Gearboxes and engine blocks stand on the mesh floor of a turning wash basket. Eight spokes carry the floor, and between them it needs support near the hub. Design the piece that fills one gap.

- Spokes: 6 mm thick, 45° apart, top edges level with the underside of the floor. They are about 60 mm deep here.
- Line of support: straight from spoke to spoke, its inner face 250 mm from the basket's axis, in contact with the floor.
- Load: 600 kg on four feet, one of them at mid-span: 600 × 9.81 / 4 = 1,472 N.
- Jets below spray up through the floor, so cover as little of it as possible.
- Stay within the depth of the spokes.
- Water with alkaline detergent at 60 °C.
- Eight in each basket, 320 a year.

One foot of a heavy part may land in the middle of a gap, so the piece is a beam about 203 mm long with 1,472 N at its centre. It is 30 × 5 mm flat bar in stainless 304, set on edge: 1,472 × 203 / 4 = 74,700 N·mm on 5 × 30² / 6 = 750 mm³ gives 100 MPa. Laid flat, the same bar would see about 600 MPa and fold. On edge it also hides only a 5 mm line of the floor from the jets.

Both ends are sawn at 22.5°, half the angle between two spokes. They then lie flat on the spokes' sides and can be welded without a gap. The longer face measures 205 mm and the shorter 201 mm.

The top edge is level with the spokes, so floor, spokes and bar meet in one plane. At 30 mm high, the bar ends well above the spokes' lower edges. Two saw cuts make it.

CAD program (CadQuery, mm):

```python
"""Inner cross bar. x runs outward from its inner face, which lies 250 from the basket's axis; z = 0 is its top edge, under the floor."""

import math
import cadquery as cq

SPOKE_T = 6
BAR_PLACES = (250, 470)

distance = BAR_PLACES[0]

angle = math.radians(22.5)
inner, outer = [(distance + x) * math.tan(angle) - SPOKE_T / 2 / math.cos(angle) for x in (0, 5)]

result = (
    cq.Workplane("XY", origin=(0, 0, -30))
    .polyline([(0, -inner), (5, -outer), (5, outer), (0, inner)])
    .close()
    .extrude(30)
)
```
